When a pool cleaner reaches a wall, a free wheel round its hose end should touch first and roll it away.

- The axle is a fixed acetal sleeve 46.4 mm across, leaning 45° to the floor. The wheel sits between a flat face and six snap catches 10.4 mm above it. The catches reach 48.5 mm across.
- The owner pushes it on by hand, and shouldn't be able to fit it wrongly.
- It must reach at least 120 mm from the axis all round, and fit on edge in a carton 300 mm deep.
- A level push of 15 N on the rim must not bend it for good.
- It adds almost no weight in water.
- Sun, chlorine, rubbing on vinyl.
- 20,000 a year.

Leaning at 45°, the wheel takes the 15 N push as 10.6 N across its plane, so the spokes work in bending. That sets their shape: 5.5 × 9.6 mm at the hub, 4.8 × 8 mm at a middle ring and 4.8 × 6 mm at the rim. One spoke carrying it all sees 10.6 × 113 / 73 = 16 MPa at the root, against about 25 MPa yield.

HDPE is tough, slides well on acetal and vinyl, and just floats. Plain HDPE turns brittle in the sun, so the wheel needs a grade stabilised against sunlight. The rim is 285 mm across, which still fits the carton. Four full spokes and four outer half spokes support it, since open bars weigh less than a plate and let water through.

The hub's bore is 46.9 mm, so each catch holds 0.8 mm over it. Its flat ends, 10 mm apart, take the tilting moment. Both faces are alike, so it fits either way up, and the injection mould parts on the middle plane without slides.

The model, in FreeCAD:

```python
"""Deflector wheel. Alike on both sides, so that it goes on either way up. The hub's flat ends carry a push on the rim."""

import math
import FreeCAD as App
import Part
from FreeCAD import Vector

DRAFT = 0.7
WHEEL_D = 285
RIM_W = 5
RIM_H = 7
RING_R = 76
SPOKE_W = 4.8
SPOKE_H = 6
SPOKES = 4
SPOKE_MID_H, SPOKE_EDGE = 8, 1  # of a full spoke: its depth at the middle ring, and the radius of its edges
HUB_H, HUB_WALL, HUB_PLAY, SPOKE_ROOT_W, SPOKE_ROOT_H = 10, 4, 0.25, 5.5, 9.6
SLEEVE_D = 46.4

ORIGIN, Z = Vector(0, 0, 0), Vector(0, 0, 1)
XZ = App.Placement(ORIGIN, App.Rotation(Vector(1, 0, 0), 90))


def yz(x):
    return App.Placement(Vector(x, 0, 0), App.Rotation(Vector(1, 1, 1), 120))


def rise(run, angle=DRAFT):
    return run * math.tan(math.radians(angle))


def outline(points, plane=XZ, rounded=()):
    """A closed profile; rounded pairs a corner's place in the list with its radius."""
    points = [plane.multVec(Vector(x, y, 0)) for x, y in points]
    radii = dict(rounded)
    corners = []
    for k, p in enumerate(points):
        if k not in radii:
            corners.append([p])
            continue
        radius = radii[k]
        back = (points[k - 1] - p).normalize()
        ahead = (points[(k + 1) % len(points)] - p).normalize()
        half = back.getAngle(ahead) / 2
        inward = (back + ahead).normalize()
        run = radius / math.tan(half)
        corners.append([p + back * run, p + inward * (radius / math.sin(half) - radius), p + ahead * run])
    edges = []
    for k, corner in enumerate(corners):
        if len(corner) == 3:
            edges.append(Part.Arc(*corner).toShape())
        edges.append(Part.LineSegment(corner[-1], corners[(k + 1) % len(corners)][0]).toShape())
    return Part.Wire(edges)


def bar_section(plane, at, width, height, edge=None):
    """A rounded bar that leans in from the wheel's middle plane."""
    lean, w, h = rise(height / 2, 4), width / 2, height / 2
    corners = [(at + w, 0), (at + w - lean, h), (at - w + lean, h), (at - w, 0), (at - w + lean, -h), (at + w - lean, -h)]
    return outline(corners, plane, rounded=[(k, edge or 0.35 * width) for k in (1, 2, 4, 5)])


def ring(profile):
    return Part.Face(profile).revolve(ORIGIN, Z, 360)


rim_r, bore = WHEEL_D / 2 - RIM_W / 2, SLEEVE_D / 2 + HUB_PLAY
# The full spokes grow toward the hub, as their bending moment does
rows = [(bore + HUB_WALL / 2, SPOKE_ROOT_W, SPOKE_ROOT_H), (RING_R, SPOKE_W, SPOKE_MID_H), (rim_r, SPOKE_W, SPOKE_H)]
spoke = Part.makeLoft([bar_section(yz(r), 0, w, h, SPOKE_EDGE) for r, w, h in rows], True, True)
half_spoke = Part.Face(bar_section(yz(RING_R), 0, SPOKE_W, SPOKE_H)).extrude(Vector(rim_r - RING_R, 0, 0))

h = HUB_H / 2
hub = ring(outline([(bore, 0), (bore + 0.05, h), (bore + HUB_WALL - 0.3, h), (bore + HUB_WALL, 0), (bore + HUB_WALL - 0.3, -h), (bore + 0.05, -h)]))
rim = ring(bar_section(XZ, rim_r, RIM_W, RIM_H))
middle_ring = ring(bar_section(XZ, RING_R, SPOKE_W, SPOKE_H + 0.5))
spokes = []
for i in range(SPOKES):
    angle = i * 360 / SPOKES
    spokes.append(spoke.rotated(ORIGIN, Z, angle))
    spokes.append(half_spoke.rotated(ORIGIN, Z, angle + 180 / SPOKES))

result = hub.multiFuse([rim, middle_ring] + spokes).removeSplitter()
Part.show(result)
```
